A plug-on drone wing is kept from sliding off by a pin that a sprung slider catches. The slider moves up and down in the body; the pin comes in sideways with the wing. Heights are from the pin's axis, in mm.
- The pin is 10 across, with a groove 6 across and 3.7 wide, and has a conical nose that starts at 3 across.
- The slider's pocket is 15.4 wide and 2.3 deep. It allows 3 of upward travel from a stop at -12, and is open below over a width of 8.4.
- A coil spring, 4 inside, presses down from above; its lower end sits at +8.
- To release, a coin pushes up through a slot, 18 long and 4 wide, in the belly, whose outer face lies at -21. A carrying hand must not be able to press the slider.
- Allow 50 N of outward pull on the wing.
- Outdoor use; two per aircraft, 300 a year.

A slider this thin, rubbed by a steel pin and open to rain, should be stainless. Every feature lies in one plane, so it is laser-cut from 2 mm 304 sheet and tumbled to take off the edges. That leaves 0.3 mm of play in the pocket.

The eye is 11 mm wide and 12 mm high. At rest its upper edge lies 3.1 mm above the pin's axis, just clear of the groove and up to 1.9 mm behind the pin's shoulder. About 17 mm² overlaps, so 50 N presses with only 3 MPa. Raised by 3 mm, the eye clears the full 10 mm pin all round. The pin's nose fits under the resting edge and lifts it, so the wing latches by itself.

An 8 mm wide tab reaches down to -20.5, half a millimetre inside the belly's surface: a coin finds it, a palm doesn't. A 3 mm wide tang on top keeps the spring in place.

The part in build123d (millimetres):

```python
"""Latch slider. Its tab lies sunk in a slot under the wing root, where a hand can't press it; a key or coin lifts it and frees the pin."""

from build123d import *

PIN_D = 10
PIN_GROOVE_D = 6
SLIDER, SLIDER_Z, SLIDER_TAB = (15, 2), (-12, 8), (8, -20.5)  # z from the pin

(low, high), eye = SLIDER_Z, (PIN_D + 2, PIN_D + 1)
with BuildPart() as part:
    with BuildSketch(Plane.XZ):
        with Locations((0, low)):
            Rectangle(SLIDER[0], high - low, align=(Align.CENTER, Align.MIN))
            Rectangle(SLIDER_TAB[0], low - SLIDER_TAB[1], align=(Align.CENTER, Align.MAX))
        fillet(vertices().group_by(Axis.Y)[0], 2)
        with Locations((0, high)):
            Rectangle(3, 4, align=(Align.CENTER, Align.MIN))  # tang in the spring
        with Locations((0, (PIN_GROOVE_D - eye[0]) / 2 + 0.1)):
            SlotOverall(*eye, rotation=90, mode=Mode.SUBTRACT)
    extrude(amount=SLIDER[1] / 2, both=True)

result = part.part
```
